The sliding plunger that locks a prosthetic knee's rotator would tip in its open-topped pocket when its button is pressed off centre, with up to about 20 N. This part keeps the plunger's low rear end down. Distances are from the rotator's axis, toward the button: the pocket is 10 mm wide and ends at 10.5 mm; the low end reaches from 14.3 to 21.5 mm when locked, and a taller post follows beyond it. The plunger slides 3.5 mm toward the axis. Two M3 threads lie at 14.2 mm, 7.6 mm either side of the centre line, in a face 1 mm below the head's top, and the part itself shouldn't stand above that top. It is greased but may get wet. Make it for 2,000 knees a year.

Only 1 mm of height is free, so the cover must be thin and yet not bend under the plunger. Hard stainless strip, spring steel 301, does this at 1 mm thickness and lies flush with the head. It has no bends, so laser cutting gives the whole outline and both holes at once; tumbling then smooths the edges that the plunger could catch.

The plunger's travel fixes the outer edge. When pressed, the tall post comes in to 18 mm from the axis, so the cover ends at 17.7 mm and stays 0.3 mm clear. Toward the axis it reaches 10.7 mm, nearly to the pocket's end, so it holds the low end down through the whole stroke.

It is 22 mm long across the pocket, which leaves 1.7 mm of metal outside the 3.4 mm screw holes. These lie on its middle line, so it fits either way up and either way round.

CAD program (CadQuery, mm):

```python
"""Lock cover. Holds the plunger's heel down, so that it can't tip when the button is pressed off centre."""

import cadquery as cq

COVER_X = (-17.7, -10.7)
COVER_W = 22
COVER_T = 1
COVER_SCREW = (-14.2, 7.6)
M3_CLEAR = 3.4

cover = (
    cq.Workplane("XY")
    .center(sum(COVER_X) / 2, 0)
    .rect(COVER_X[1] - COVER_X[0], COVER_W)
    .extrude(COVER_T)
    .edges("|Z")
    .fillet(2)
)

screw_holes = (
    cq.Workplane("XY")
    .pushPoints([(COVER_SCREW[0], side * COVER_SCREW[1]) for side in (1, -1)])
    .circle(M3_CLEAR / 2)
    .extrude(COVER_T)
)

result = cover.cut(screw_holes)
```
